Each corner of our warehouse robot shows its state with a strip of eight blue LEDs at 21 mm pitch. Please design the window in front of them. We use 4,000 a year.

It is glued into a notch in the chassis 177 mm long. The notch's floor is 16.3 mm below the edge of the body cover, and 29 mm of depth is free behind the visible face. The LED board is 174 x 15 x 1.6 mm and closes the back of the window. It has two 3.2 mm holes, 82 mm either side of the middle, and must come off for repair. The LEDs need about 14 mm between board and window to blend into a strip. Passing racks and feet will knock the face.

The face takes knocks and must pass light, so polycarbonate is the choice. It must be a diffusing grade: through a clear one the LEDs would show as eight dots, not as a strip. At 4,000 a year a mould is justified.

The lens is an open box, 176 x 16 mm and 16 mm deep, with 2 mm walls. That fills the notch with room for glue and holds the board 14 mm behind the inside of the window. Outer and inner walls have 0.6 degrees of draft, and the inside edge behind the face is rounded 1 mm to ease the corner.

Two posts inside, 82 mm from the middle, take 2.9 mm self-tapping screws through the board, so it can be removed with the lens still glued to the chassis. The posts are about 6 mm thick and stand roughly 1 mm clear of the end walls, because joining them would make a thick lump that sinks. Their tapered holes stop 1 mm short of the window's inner face. The screws must be 9.5 mm long, which takes them 7.9 mm into the 13 mm holes; 16 mm screws would reach the window.

The model, in build123d:

```python
"""Lamp lens."""

from build123d import *

STANDING = (Align.CENTER, Align.CENTER, Align.MIN)
LAMP_LENGTH = 176
LAMP_HEIGHT = 16
LAMP_DEPTH = 16
LAMP_WALL = 2
LAMP_SCREWS = 164


def grid(dx, dy, z=0, nx=2, ny=2):
    return [Pos(dx * (i - (nx - 1) / 2), dy * (j - (ny - 1) / 2), z) for i in range(nx) for j in range(ny)]


FLIP = Rot(180, 0, 0)


def inside_corners(part, z):
    """The edges where walls rise from a floor at height z."""
    return part.edges().filter_by_position(Axis.Z, z - 0.01, z + 0.01).filter_by(lambda edge: edge.is_interior)


with BuildPart() as lens:
    with BuildSketch(Plane(FLIP)):
        RectangleRounded(LAMP_LENGTH, LAMP_HEIGHT, 2)
    extrude(amount=LAMP_DEPTH, taper=0.6)
    with BuildSketch(Plane(FLIP).offset(LAMP_WALL)):
        RectangleRounded(LAMP_LENGTH - 2 * LAMP_WALL, LAMP_HEIGHT - 2 * LAMP_WALL, 1.5)
    extrude(amount=LAMP_DEPTH, taper=-0.6, mode=Mode.SUBTRACT)
    fillet(inside_corners(lens.part, -LAMP_WALL), LAMP_WALL / 2)
    with Locations(grid(LAMP_SCREWS, 0, -LAMP_DEPTH, ny=1)):
        Cone(2.9, 3.05, LAMP_DEPTH - LAMP_WALL, align=STANDING)
        Cone(1.2, 1.1, LAMP_DEPTH - LAMP_WALL - 1, align=STANDING, mode=Mode.SUBTRACT)

result = lens.part
```
